When a fuse tube is pushed down into its housing, this part must connect the tube's brass end ring to a fixed button in the housing's wall.

Datum: the tube's axis, with z = 0 at the lower face of the end ring.

- The ring has a collar of 15 mm diameter below that face, which can be rolled over to hold this part.
- The tube is 22 mm in diameter above the ring. The ring is 22 mm too, with its lower edge bevelled by 1.6 mm.
- The button's flat face is 12.65 mm from the axis, centred at z = 27, and 6.7 mm across.
- The housing's bore is about 26 mm at the end ring. On the button's side it has a flat, 12.65 mm from the axis, from the button's centre down.
- The tube slides in from above, so this part passes the button on its way down and must not catch on it.
- Current: 20 A. Contact force: 20 to 40 N.
- Hot gas passes at each operation. 20,000 a year.

There is only 1.65 mm between tube and button, so the spring has to lie flat along the tube. A strip of phosphor bronze, 8 × 0.91 mm, does this. At 7.3 mm² it carries 20 A at 2.7 A/mm². It is stamped, bent and silvered.

A flat eye, 18.4 mm across with a 15.1 mm hole, lies under the end ring for the collar to grip. From there the strip turns up and runs 49 mm along the tube. It stands on its root and on its tip, which touches the tube, and the button presses between them like a load on a bridge. Over that span the strip gives about 23 N/mm. Set 1.3 mm further out when loose, it presses with 30 N at about 330 MPa.

A dimple 0.5 mm high makes the contact point. The rounded root goes in first and clears the button by 0.5 mm, so nothing catches.

CAD program (OpenSCAD, mm):

```openscad
// Contact clip, drawn as fitted, without its set.
// z runs up the tube's axis; the end ring's lower face is at z = -112, the button on the -x side.

$fn = 96;
eps = 0.01;

CORE_D = 22;
NECK_END = -108;
RING_T = 4;
CLIP_T = 0.91;
CLIP_W = 8;
CLIP_X = -11.7;
CLIP_DIMPLE = [3, 0.5];  // top diameter, height
CLIP_EYE = 18.6;
RING_COLLAR = 15;
BUTTON_Z = -85;
CLIP_Z = NECK_END - RING_T - CLIP_T / 2;

// corners (x, z, inner bend radius)
CLIP_PATH = [
    [CLIP_EYE / 2, CLIP_Z],
    [CLIP_X, CLIP_Z, 1.85],
    [CLIP_X, BUTTON_Z + 6, 2],
    [-(CORE_D + CLIP_T) / 2, BUTTON_Z + 22]
];

function dir(a) = [cos(a), sin(a)];

// The angle of the outward normal of a strap's k-th straight.
function normal(path, k) =
    (atan2(path[k + 1].x - path[k].x, path[k].y - path[k + 1].y) + 360) % 360;

// One face of a strap, at a distance s outward from its mid-plane.
function strap_face(path, thick, s) =
    let (last = len(path) - 1)
    [
        [path[0].x, path[0].y] + s * dir(normal(path, 0)),
        for (k = [1 : last - 1])
            let (
                a = normal(path, k - 1),
                b = normal(path, k),
                r = path[k][2] + thick / 2,
                centre = [path[k].x, path[k].y] - r * (dir(a) + dir(b)) / (1 + cos(a - b)),
                n = ceil($fn * abs(b - a) / 360)
            )
            for (i = [0 : n]) centre + (r + s) * dir(a + (b - a) * i / n),
        [path[last].x, path[last].y] + s * dir(normal(path, last - 1))
    ];

// A strip bent along its path, every bend turning to the inner side.
module strap(path, thick, width) {
    inner = strap_face(path, thick, -thick / 2);
    outer = strap_face(path, thick, thick / 2);
    rotate([90, 0, 0])
        linear_extrude(width, center = true)
            polygon(concat(inner, [for (i = [len(outer) - 1 : -1 : 0]) outer[i]]));
}

// A dimple with 45 degree walls, rising from z = 0, its foot sunk by eps.
module dimple(top_d, height) {
    rotate_extrude()
        polygon([
            [0, -eps],
            [top_d / 2 + height, -eps],
            [top_d / 2 + height, 0],
            [top_d / 2, height],
            [0, height]
        ]);
}

// bowed: it stands on its root and its tip, and presses the button between them
difference() {
    union() {
        strap(CLIP_PATH, CLIP_T, CLIP_W);
        translate([0, 0, CLIP_Z])
            cylinder(h = CLIP_T, d = CLIP_EYE - 0.2, center = true);
        translate([CLIP_X - CLIP_T / 2, 0, BUTTON_Z])
            rotate([0, -90, 0])
                dimple(CLIP_DIMPLE[0], CLIP_DIMPLE[1]);
    }
    translate([0, 0, CLIP_Z])
        cylinder(h = 2, d = RING_COLLAR + 0.1, center = true);
    translate([CLIP_X + CLIP_T / 2, 0, BUTTON_Z])
        rotate([0, -90, 0])
            dimple(CLIP_DIMPLE[0], CLIP_DIMPLE[1]);
}
```
